- Covers five mains terminals on a wall plate, so that module pins can enter but fingers cannot, and holds the terminals down.
- Datum: plate floor, at the docked middle pin; y up, z outward.
- Pins: 6 mm, at x 0, ±17.5 and ±35; they enter at y 12, slide to y 0 and reach z 5.5.
- Terminals: 11.1 wide, 17.5 high, y −40.5 to −17.5, in nests 14.3 wide and 2.5 high. The left one sits 2.5 higher.
- Their M8 screws: 7 above the lower end, standing 1 proud, turned with a 4 mm key at 5 Nm.
- Contacts: 12 wide, up to y 9, z 5 to 15.
- Wires: from below, centred on z 6.75, in 8.5 mm bores.
- Plate holes for 2.9 mm screws: x ±49, y −12.
- Room: z 21.7; beyond z 18, 92 wide and up to y 23.
- Damp bay, 4 kV impulse; 100,000 a year.

Five chambers, 15.5 mm wide, put a partition of at least 2 mm between poles. The part is moulded in PBT-GF30 V0, which stays stiff beside warm terminals and resists flame. All openings form in an open-and-shut tool.

- **Keyholes:** 8.4 mm wide where a pin enters and 6.8 mm where it docks. Alone they do not keep fingers out: a test finger is 12 mm thick, but its tapered tip passes the 6.8 mm slot, and the contacts lie only 21 − 15 = 6 mm below the roof's face. The wall plate's designer is therefore asked for a separate blank of soft polyethylene, 82 × 23 mm and 2 mm thick, to go with every plate and cover all five keyholes while the module is off. Its five hollow pegs, 8.2 mm thick, snap into the 8.4 mm entries, where a bead 8.8 mm across holds each behind the 2.2 mm roof. They end 4.5 mm below the roof's face, 6 − 4.5 = 1.5 mm above the contacts. Module and blank are changed only with the supply isolated.
- **Key holes:** 5.3 mm passes the 4 mm key but keeps the M8 screw captive.
- **Torque:** four ribs stand 0.2 to 0.3 mm from each terminal's sides. 5 Nm loads a diagonal pair with at most 5,000 / 18.4 ≈ 270 N a rib.
- **Hold-down:** a boss round each screw ends 0.1 mm above the terminal, so it cannot lift out of its nest.
- **Water:** gutters 3 mm wide and 1 mm deep cross the roof between poles and break a film of water.
- **Height:** 21 mm leaves 0.7 mm to the module.

The two screw ears are 8 mm high, below where the room narrows.

The model, in CadQuery:

```python
"""Terminal housing. The brief's datum lies at y 154 here, with z 0 on the plate's floor."""

import cadquery as cq

DRAFT = 1
RIB_DRAFT = 0.6
PILOT_29 = 2.3
DOCK_STROKE = 12
POLES, POLE_PITCH, PIN_Y, EARTH_LEAD = ["PE", "N", "L1", "L2", "L3"], 17.5, 154, 2.5
PINS = [((k - 2) * POLE_PITCH, PIN_Y) for k in range(5)]
PIN_D = 6
TERMINAL_W, TERMINAL_L, TERMINAL_H = 11.112, 23, 17.462  # bar 7/16 x 11/16 inch
WIRE_Z = 6.75
CLAMP_Y = 7
CLAMP_D = 8
CLAMP_KEY = 4
CLIP_Y = 22
CLIP_SEAT = 18.5
TERMINALS = [(x, y - CLIP_SEAT - CLIP_Y + EARTH_LEAD * (pole == "PE")) for pole, (x, y) in zip(POLES, PINS)]
HOUSING_Y, HOUSING_L, HOUSING_H = PIN_Y - 12, 67, 21
HOUSING_SCREWS = [(-49, HOUSING_Y), (49, HOUSING_Y)]
SHELL = 2.2


def rounded(width, length, r):
    return cq.Sketch().rect(width, length).vertices().fillet(r)


def post(points, d, z0, z1):
    """Drafted bosses or cored holes, d across at z0 and narrowing toward z1."""
    return (
        cq.Workplane("XY", origin=(0, 0, z0))
        .pushPoints(points)
        .circle(d / 2)
        .extrude(z1 - z0, taper=RIB_DRAFT)
    )


def housing_room(x, y):
    """The room of one pole, whose terminal starts at x, y."""
    room = (
        cq.Workplane("XY", origin=(x, HOUSING_Y, 0))
        .placeSketch(rounded(POLE_PITCH - 2, HOUSING_L - 4, 1.5))
        .extrude(HOUSING_H - SHELL, taper=RIB_DRAFT)
        .faces(">Z")
        .edges()
        .fillet(SHELL / 2)
    )
    ribs = (  # ribs that take the screw's torque
        cq.Workplane("XY", origin=(x, y + TERMINAL_L / 2, HOUSING_H - SHELL))
        .rarray(TERMINAL_W + 2.8, 18.4, 2, 2)
        .rect(2.5, 3.2)
        .extrude(-(HOUSING_H - SHELL - 2.8), taper=RIB_DRAFT)
    )
    clamp = [(x, y + CLAMP_Y)]
    mouth = (
        cq.Sketch()
        .polygon([(4.7, 0), (4.1, WIRE_Z + 4.5), (-4.1, WIRE_Z + 4.5), (-4.7, 0), (4.7, 0)])
        .vertices(">Y")
        .fillet(4)
    )
    wire_mouth = (
        cq.Workplane("XZ", origin=(x, HOUSING_Y - HOUSING_L / 2 - 1, 0))
        .placeSketch(mouth)
        .extrude(-4)
    )
    return (
        room.cut(ribs)
        .cut(post(clamp, CLAMP_D + 3.4, HOUSING_H - SHELL, TERMINAL_H + 0.1))
        .union(post(clamp, CLAMP_D + 0.8, TERMINAL_H, HOUSING_H - SHELL))
        .union(wire_mouth)
    )


housing = (
    cq.Workplane("XY", origin=(0, HOUSING_Y, 0))
    .placeSketch(rounded(5 * POLE_PITCH + 3, HOUSING_L + 0.6, 4))
    .extrude(HOUSING_H, taper=DRAFT)
    .faces(">Z")
    .edges()
    .fillet(1.5 * SHELL)
)
lugs = (
    cq.Workplane("XY", origin=(0, HOUSING_Y, 0))
    .slot2D(2 * HOUSING_SCREWS[1][0] + 6.4, 6.4)
    .extrude(8, taper=DRAFT)
)
housing = housing.union(lugs)

for x, y in TERMINALS:
    housing = housing.cut(housing_room(x, y))

pilots = cq.Workplane("XY").pushPoints(HOUSING_SCREWS).circle(PILOT_29 / 2).extrude(8)
key_holes = post(  # pass the key, not the screw or a finger
    [(x, y + CLAMP_Y) for x, y in TERMINALS], CLAMP_KEY + 1.3, HOUSING_H, TERMINAL_H
)
gutters = (  # gutters break a film of water between poles
    cq.Workplane("XY", origin=(0, HOUSING_Y, HOUSING_H))
    .rarray(POLE_PITCH, 1, 4, 1)
    .rect(3, 2 * HOUSING_L)
    .extrude(-1, taper=DRAFT)
)
keyholes = (  # a separate blank plugs into their wide ends while the module is off
    cq.Workplane("XY", origin=(0, 0, HOUSING_H))
    .pushPoints([(x, y + DOCK_STROKE / 2) for x, y in PINS])
    .slot2D(DOCK_STROKE + PIN_D + 0.8, PIN_D + 0.8, 90)
    .extrude(-SHELL)
    .pushPoints([(x, y + DOCK_STROKE) for x, y in PINS])
    .circle(PIN_D / 2 + 1.2)
    .extrude(-SHELL)
)

result = housing.cut(pilots).cut(key_holes).cut(gutters).cut(keyholes)
```
